- The product is a 3 kg bench mixer that shakes sideways at up to 50 Hz and must not creep. It stands on four of these, so 12,000 are needed a year.
- Datum: the bench. The base's flat underside stands 8 mm above it.
- A spigot, 7 mm across, projects 2 mm down from that underside. It is tapped M4.
- A bought washer, 12 mm across and 1 mm thick, is screwed hard against the spigot's end. The screw head below it is 8 mm across and 3.1 mm high.
- Room: 20 mm radius round the spigot's axis.
- Load: about 12 N down on each.
- The bench may be wet with water or ethanol.

Friction alone is doubtful on a wet bench, so the foot is a suction cup. NBR is soft enough to seal, and compression moulding forms the cup in a simple two-part tool.

The outside is 34 mm across. A flat lip 2 mm wide touches the bench: 12 N over π(17² - 15²) = 201 mm² is 0.06 MPa. Inside it, the hollow rises to 2.5 mm and then to a 12.6 mm pocket for the washer.

The web round the spigot is 2.4 mm thick, but the washer stops on the spigot's end and leaves only 2 mm. The rubber is therefore squeezed by 0.4 mm however hard the screw is driven, and the screw tightens on metal.

The screw head ends 1.9 mm above the bench, so it does not touch. The 7.2 mm bore leaves 0.1 mm a side at the spigot's end.

The model, in build123d:

```python
"""Foot. Suction cup."""

from build123d import *

LEG_Z = 8
FOOT_D = 34
FOOT_SPIGOT = (7, 2)
FOOT_SQUEEZE = 0.4

r, bore, seat = FOOT_D / 2, FOOT_SPIGOT[0] / 2 + 0.1, LEG_Z - FOOT_SPIGOT[1] - FOOT_SQUEEZE
with BuildPart() as foot:
    with BuildSketch(Plane.XZ):
        with BuildLine():
            Polyline((r - 2, 0), (r, 0), (r, 1.5))
            SagittaArc((r, 1.5), (r - 6, LEG_Z), -0.8)
            Polyline((r - 6, LEG_Z), (bore, LEG_Z), (bore, seat), (6.3, seat), (6.5, 2.5))
            SagittaArc((6.5, 2.5), (r - 2, 0), 0.5)
        make_face()
    revolve(axis=Axis.Z)

result = foot.part
```
